The middle section of a small servo's case carries its motor, gear pins, lower output bearing and potentiometer. Datum: upper seam z 0, case centre x 0; mm.
- Top case: outside 39.65x19.8, opening 37.65x17.6, R2 bosses round four 2 mm screws at (±17.6, ±7.6).
- Cover: seam z -20.1, outside 40x20.15, lip 38.2x18.35x0.8.
- Motor, from below: x -9.4, Ø17x20, face z -3.5, boss Ø5x1.3, locating hole Ø1.6 at x -15.4, pinion Ø3.84 up to z 0.6.
- Fixed pins Ø2: x -1, z -2.9 to 10.9; x -10.15, z 1.9 to 10.7.
- Gears, from above: x -1, Ø14.2 from z -0.65; x -10.15, hollow Ø7.8, z 0.8 to 3.65.
- Bearing: x 10, inner ring 6x7.2, z 2.2 to 4.7, 120 N.
- Potentiometer: x 10, Ø12x5 below z -2.2, flat 4.5 toward -x, bush Ø4.15; 2x5 screw at x 3.5.
- Board: top z -22.8, edges y ±8.4; hold down at x 0.5, 13.6.
- Lead bush: neck 5.6x2.8, +x wall, lower seam.
- 50,000 yearly.

So many seats must keep their distances that I put them in one moulding. PA6-GF30 is stiff enough for that, and the volume pays for the mould.

A gear deck 1.5 mm thick lies 0.7 mm below the seam. Below it, one core forms the motor pocket and the potentiometer's room. The motor's boss enters a closed ring of 5.05 bore, its face rests on that ring and three pads, and a 1.5 mm peg sets its angle.

The second pin stands almost over the motor pinion. A tower therefore rises over the pinion and holds the pin above it; it is Ø7 inside the gear's Ø7.8, and cut back so that the first gear drops past.

The bearing slips over a hollow post, 5.98 outside and 4.2 inside. At its foot 120 N x 4.15 mm gives about 19 MPa. Its Ø6.8 shoulder touches the inner ring only.

Pin holes are 1.98 for a press. Crush ribs take up the potentiometer's play, and four ribs reach down to hold the board. Screw passages are cored from both ends, which halves the length of each core pin.

CAD program (build123d, mm):

```python
"""Middle case."""

import math
from collections import namedtuple
from build123d import *

BASE_L, CASE_W, CORNER_R = 40, 19.8, 1  # standard servo size, which tilts lead first into a cut-out of 41.5 x 20.5 in a 2 mm panel
COVER_H = 6.9
MIDDLE_H = 20.1
DRAFT = 0.5
SLOPE = math.tan(math.radians(DRAFT))
CASE_L, BASE_W, BASE_R = BASE_L - 2 * MIDDLE_H * SLOPE, CASE_W + 2 * MIDDLE_H * SLOPE, CORNER_R + MIDDLE_H * SLOPE  # CASE at the upper seam, BASE at the lower
WALL = 1.4
TOP_WALL = 1.1
END_WALL = 1
FIT, CLEAR, LEAD_IN = 0.05, 0.1, 0.3  # play where a moulding locates, play where it only passes, entry chamfer
PIN_PRESS = 0.02
MOULD_SLIP = 0.02
SEAM_BREAK, EDGE_R, ROOT_R, BLEND_R = 0.1, 0.15, 0.3, 0.5  # seams, outer edges, roots, upright corners
SCREW_X, SCREW_Y = 17.6, 7.6
SCREW_SPOTS = [(i * SCREW_X, j * SCREW_Y) for i in (-1, 1) for j in (-1, 1)]
SCREW_D = 2
SCREW_HEAD_H = 1.6
SCREW_SEAT = 1.3
PILOT_D = 1.7
PASSAGE_D = 2.2
COVER_Z = SCREW_HEAD_H - SCREW_SEAT  # the servo stands on its screw heads
SEAM_Z = COVER_Z + COVER_H + MIDDLE_H  # top case, middle case and gear train count their heights from here
Teeth = namedtuple("Teeth", "module count shift thinning")
MOTOR_PINION, WHEEL_1 = Teeth(0.3, 10, 0.4, 0.01), Teeth(0.3, 46, -0.4, 0.05)
PINION_1, WHEEL_2 = Teeth(0.3, 11, 0.45, 0.01), Teeth(0.3, 50, -0.45, 0.05)
OUTPUT_X, OUTPUT_CENTRES = 10, 11
CENTRE_X = OUTPUT_X - OUTPUT_CENTRES
SECOND_X = CENTRE_X - PINION_1.module * (PINION_1.count + WHEEL_2.count) / 2
MOTOR_X = CENTRE_X - MOTOR_PINION.module * (MOTOR_PINION.count + WHEEL_1.count) / 2
FILM = 0.05
PIN_D, CENTRE_PIN_L, CENTRE_PIN_TOP, SECOND_PIN_L, SECOND_PIN_TOP = 2, 13.8, 10.9, 8.8, 10.7
WHEEL_1_FACE = 1
CUP_DEPTH = 2.85
GEAR_FLOOR, WHEEL_GAP, TIP_GAP = -0.7, 0.45, 0.25
GEAR_1_Z = GEAR_FLOOR + FILM
WHEEL_2_Z = GEAR_1_Z + WHEEL_1_FACE + WHEEL_GAP
PINION_2_Z = WHEEL_2_Z + CUP_DEPTH
BEARING_BORE = 6
BEARING_W = 2.5
SHOULDER_D = 6.8
OUTPUT_Z = 2.2
TOP_BOSS_R = 2
PIN_BOSS_D = 4.4
FLOOR_UNDER, SPIGOT_H, SPIGOT_T = -2.2, 0.7, 0.8  # the gear deck lies sunk within the spigot that enters the top case
BOSS_R, ROOM_END, PARTITION_T = 2.1, -2.8, 1
LIP_H, LIP_INSET = 0.8, 0.8
TOWER_D, TOWER_H, TOWER_TIP_D, WINDOW_D, WINDOW_TOP = 7, 2, 4.4, 4.6, 0.9
PILOT_RING_D, SEAT_PAD_D, SEAT_PAD_R, KEY_D, KEY_H = 7.4, 2.6, 6, 1.5, 1  # seat of the motor
POST_BORE, POST_TOP = 4.2, OUTPUT_Z + BEARING_W - CLEAR
POT_SCREW_X = 3.5
POT_CLAMP_GAP = 0.35
POT_BOSS_D, POT_PILOT_DEPTH, POT_RING_H, POT_RING_T, BOSS_WEB_W = 4.4, 5.2, 2.8, 1, 3
CRUSH_R, CRUSH, CRUSH_Y, CRUSH_ANGLE = 0.4, 0.04, 3, 45
LEDGE_XS, LEDGE_Y, LEDGE_T, BOARD_PLAY = (0.5, 13.6), 7.5, 1, 0.25  # the board lies between these ledges and four ribs of the middle case
MOTOR_D = 17
MOTOR_Z = -3.5
MOTOR_BOSS_D = 5
POT_D = 12
POT_H = 5
POT_FLAT = 4.5
BOARD_W = 16.8
BOARD_T = 1
BOARD_Z = 3.5
NECK_W = 5.6
NOTCH_H = 2.4
STANDING, HANGING = (Align.CENTER, Align.CENTER, Align.MIN), (Align.CENTER, Align.CENTER, Align.MAX)


def tip_d(teeth):
    return teeth.module * (teeth.count + 2 + 2 * teeth.shift)


def half_section(points, x=0):
    """A turned outline of (radius, height) points beside an upright axis at x."""
    return Face(Wire.make_polygon([(x + r, 0, z) for r, z in points]))


def upright(x):
    return Axis((x, 0, 0), (0, 0, 1))


def room_outline(length, width, boss_r, blend, z):
    """The inside of a case section, with a screw boss in each corner."""
    with BuildSketch() as room:
        Rectangle(length, width)
        with GridLocations(2 * (SCREW_X + boss_r), 2 * (SCREW_Y + boss_r), 2, 2):
            RectangleRounded(4 * boss_r, 4 * boss_r, boss_r, mode=Mode.SUBTRACT)
        fillet([v for v in room.vertices() if abs(v.X) > length / 2 - 0.01 or abs(v.Y) > width / 2 - 0.01], blend)
    return Plane.XY.offset(z) * room.face()


def pot_outline(grow, x, z):
    """The potentiometer's body: round, with a flat that keys it."""
    with BuildSketch() as body:
        Circle(POT_D / 2 + grow)
        with Locations((-POT_FLAT - grow, 0)):
            Rectangle(POT_D, 2 * POT_D, align=(Align.MAX, Align.CENTER), mode=Mode.SUBTRACT)
    return Pos(x, 0, z) * body.face()


def core_shape(outline, height, root=ROOT_R):
    """A moulded hollow: the outline drawn up (down, if height is negative), narrowing by the draft, and rounded at its floor."""
    mouth = Plane(origin=(0, 0, outline.center().Z), z_dir=(0, 0, math.copysign(1, height)))
    with BuildPart() as core:
        extrude(outline, abs(height), dir=mouth.z_dir)
        draft(core.faces().filter_by(Plane.XY, reverse=True), mouth, DRAFT)
        if root:
            fillet(edges_at(core, mouth.origin.Z + height), root)
    return core.part


def edges_at(part, z):
    return part.edges().filter_by(Plane.XY).filter_by_position(Axis.Z, z - 0.001, z + 0.001)


def rims_at(part, z, *diameters):
    return edges_at(part, z).filter_by(GeomType.CIRCLE).filter_by(lambda e: any(abs(2 * e.radius - d) < 0.005 for d in diameters))


def tower_window():
    """The motor's pilot, closed all round, and the room for its pinion inside the tower; the mould's core forms both from below."""
    pilot_r = (MOTOR_BOSS_D + FIT) / 2
    with BuildPart() as window:
        revolve(half_section([(0, MOTOR_Z), (pilot_r + LEAD_IN, MOTOR_Z), (pilot_r, MOTOR_Z + LEAD_IN), (pilot_r, FLOOR_UNDER + CLEAR),
                              (WINDOW_D / 2, FLOOR_UNDER + CLEAR + LEAD_IN), (WINDOW_D / 2, WINDOW_TOP), (0, WINDOW_TOP)], MOTOR_X), upright(MOTOR_X))
    return window.part


def lead_notch():
    """The notch for the strain relief in the middle case's end wall."""
    with BuildSketch(Plane.YZ.offset(BASE_L / 2 - 2 * WALL)) as notch:
        with Locations((0, -MIDDLE_H)):
            Trapezoid(NECK_W + 2 * FIT, NOTCH_H, 90 - DRAFT, align=(Align.CENTER, Align.MIN))
    return notch.sketch


def middle_outside():
    with BuildPart() as outside:
        with BuildSketch(Plane.XY.offset(-MIDDLE_H)):
            RectangleRounded(BASE_L, BASE_W, BASE_R)
        extrude(amount=MIDDLE_H, taper=DRAFT)
        chamfer(edges_at(outside, 0), SEAM_BREAK)
    return outside.part


depth = MIDDLE_H + FLOOR_UNDER
pocket_r = MOTOR_D / 2 + CLEAR + depth * SLOPE
with BuildPart() as middle:
    add(middle_outside())
    # spigot that enters the top case, and the gear deck sunk within it
    spigot_l, spigot_w = CASE_L - 2 * (END_WALL + FIT), CASE_W - 2 * (TOP_WALL + FIT)
    extrude(room_outline(spigot_l, spigot_w, TOP_BOSS_R + FIT, BLEND_R, 0), SPIGOT_H, dir=(0, 0, 1))
    chamfer(edges_at(middle, SPIGOT_H), LEAD_IN)
    well = room_outline(spigot_l - 2 * SPIGOT_T, spigot_w - 2 * SPIGOT_T, TOP_BOSS_R + FIT + SPIGOT_T, ROOT_R, SPIGOT_H)
    add(core_shape(well, GEAR_FLOOR - SPIGOT_H, EDGE_R), mode=Mode.SUBTRACT)
    # motor pocket and the room for board and potentiometer
    with BuildSketch(Plane.XY.offset(-MIDDLE_H), mode=Mode.PRIVATE) as motor_pocket:
        with Locations((MOTOR_X, 0)):
            Circle(pocket_r)
    add(core_shape(motor_pocket.sketch.face(), depth), mode=Mode.SUBTRACT)
    with BuildSketch(Plane.XY.offset(-MIDDLE_H), mode=Mode.PRIVATE) as room:
        add(room_outline(BASE_L - 2 * WALL, BASE_W - 2 * WALL, BOSS_R, BLEND_R, 0))
        with Locations((ROOM_END, 0)):
            Rectangle(BASE_L, BASE_W, align=(Align.MAX, Align.CENTER), mode=Mode.SUBTRACT)
        with Locations((MOTOR_X, 0)):
            Circle(pocket_r + PARTITION_T - depth * SLOPE, mode=Mode.SUBTRACT)
        fillet(vertices().filter_by_position(Axis.X, ROOM_END - 0.01, ROOM_END + 0.01), BLEND_R)
    add(core_shape(room.sketch.face(), depth), mode=Mode.SUBTRACT)
    # rebate for the cover's lip, and the notch for the lead
    with BuildSketch(Plane.XY.offset(-MIDDLE_H)):
        RectangleRounded(BASE_L - 2 * LIP_INSET, BASE_W - 2 * LIP_INSET, ROOT_R)
    extrude(amount=LIP_H, mode=Mode.SUBTRACT)
    extrude(lead_notch(), 2 * WALL, dir=(1, 0, 0), mode=Mode.SUBTRACT)
    # four ribs that reach into the cover and keep the board down on its ledges
    rib_end, rebate = BOARD_Z + BOARD_T + BOARD_PLAY - SEAM_Z, LIP_H - MIDDLE_H
    for foot, head, outer_y in ((rib_end, rebate, BOARD_W / 2), (rebate, FLOOR_UNDER, (BASE_W - WALL) / 2)):
        grown = 2 * (foot - rib_end) * SLOPE
        with BuildSketch(Plane.XY.offset(foot)):
            with Locations(*[(x, k * (LEDGE_Y + outer_y) / 2) for x in LEDGE_XS for k in (-1, 1)]):
                Rectangle(LEDGE_T + grown, outer_y - LEDGE_Y + grown)
        extrude(amount=head - foot, taper=-DRAFT)
    # seat of the motor: a pilot ring, three pads for its face, and a peg on one of them that clocks it
    with BuildSketch(Plane.XY.offset(MOTOR_Z)):
        with Locations((MOTOR_X, 0)):
            Circle(PILOT_RING_D / 2)
            with PolarLocations(SEAT_PAD_R, 3, start_angle=180):
                Circle(SEAT_PAD_D / 2)
    extrude(amount=FLOOR_UNDER - MOTOR_Z)
    with Locations((MOTOR_X - SEAT_PAD_R, 0, MOTOR_Z)):
        Cylinder(KEY_D / 2, KEY_H, align=HANGING)
    chamfer(rims_at(middle, MOTOR_Z - KEY_H, KEY_D), LEAD_IN)
    # tower over the motor pinion, into which the second pin is pressed; it is cut back so that gear 1 drops past it
    tower_top, pin_hole_r = PINION_2_Z - FILM, (PIN_D - PIN_PRESS) / 2
    revolve(half_section([(0, GEAR_FLOOR), (TOWER_D / 2, GEAR_FLOOR), (TOWER_D / 2, TOWER_H), (TOWER_TIP_D / 2, TOWER_H), (TOWER_TIP_D / 2, tower_top), (0, tower_top)], SECOND_X), upright(SECOND_X))
    with Locations((CENTRE_X, 0, GEAR_FLOOR - TIP_GAP)):
        Cylinder(tip_d(WHEEL_1) / 2 + TIP_GAP, tower_top - GEAR_FLOOR + TIP_GAP, align=STANDING, mode=Mode.SUBTRACT)
    add(tower_window(), mode=Mode.SUBTRACT)
    with Locations((SECOND_X, 0, tower_top)):
        CounterSinkHole(pin_hole_r, PIN_D / 2 + LEAD_IN, tower_top - SECOND_PIN_TOP + SECOND_PIN_L, 90)
    # boss into which the centre pin is pressed, and the web that joins it to the boss of the potentiometer's screw
    with Locations((CENTRE_X, 0, MOTOR_Z)):
        Cylinder(PIN_BOSS_D / 2, GEAR_FLOOR - MOTOR_Z, align=STANDING)
        Box(POT_SCREW_X - CENTRE_X, BOSS_WEB_W, FLOOR_UNDER - MOTOR_Z, align=(Align.MIN, Align.CENTER, Align.MIN))
    with Locations((CENTRE_X, 0, GEAR_FLOOR)):
        CounterSinkHole(pin_hole_r, PIN_D / 2 + LEAD_IN, GEAR_FLOOR - CENTRE_PIN_TOP + CENTRE_PIN_L, 90)
    # hollow post over which the lower bearing slips
    post_d = BEARING_BORE - MOULD_SLIP
    with Locations((OUTPUT_X, 0, GEAR_FLOOR)):
        Cylinder(SHOULDER_D / 2, OUTPUT_Z - GEAR_FLOOR, align=STANDING)
        Cylinder(post_d / 2, POST_TOP - GEAR_FLOOR, align=STANDING)
    chamfer(rims_at(middle, POST_TOP, post_d), LEAD_IN)
    with Locations(Location((OUTPUT_X, 0, FLOOR_UNDER), (180, 0, 0))):
        CounterSinkHole(POST_BORE / 2, POST_BORE / 2 + LEAD_IN, POST_TOP - FLOOR_UNDER, 90)
    # keyed pocket of the potentiometer; the screw's boss ends well short of it, so that the washer clamps the thinnest body too
    boss_end = FLOOR_UNDER - POT_H + POT_CLAMP_GAP
    extrude(pot_outline(CLEAR + POT_RING_T, OUTPUT_X, FLOOR_UNDER), POT_RING_H, dir=(0, 0, -1))
    with BuildSketch(Plane.XY.offset(boss_end)):
        with Locations((POT_SCREW_X, 0)):
            Circle(POT_BOSS_D / 2)
    extrude(amount=FLOOR_UNDER - boss_end, taper=-DRAFT)
    add(core_shape(pot_outline(CLEAR + POT_H * SLOPE, OUTPUT_X, FLOOR_UNDER - POT_H), POT_H, root=0), mode=Mode.SUBTRACT)
    with Locations(Location((POT_SCREW_X, 0, boss_end), (180, 0, 0))):
        CounterSinkHole(PILOT_D / 2, SCREW_D / 2, POT_PILOT_DEPTH, 90)
    # four crush ribs, two of them at the ends of its flat, take up the potentiometer's play
    with BuildSketch(Plane.XY.offset(FLOOR_UNDER)):
        with Locations((OUTPUT_X, 0)):
            with Locations(*[(CRUSH - CRUSH_R - POT_FLAT, k * CRUSH_Y) for k in (-1, 1)]):
                Circle(CRUSH_R)
            with PolarLocations(POT_D / 2 + CRUSH_R - CRUSH, 2, -CRUSH_ANGLE, 4 * CRUSH_ANGLE):
                Circle(CRUSH_R)
    extrude(amount=LEAD_IN - POT_RING_H)
    # screw passages, cored from both ends
    with Locations(*[(x, y, -MIDDLE_H / 2) for x, y in SCREW_SPOTS]):
        mouth = (PASSAGE_D + MIDDLE_H * SLOPE) / 2
        Cone(PASSAGE_D / 2, mouth, MIDDLE_H / 2, align=STANDING, mode=Mode.SUBTRACT)
        Cone(mouth, PASSAGE_D / 2, MIDDLE_H / 2, align=HANGING, mode=Mode.SUBTRACT)

result = middle.part
```
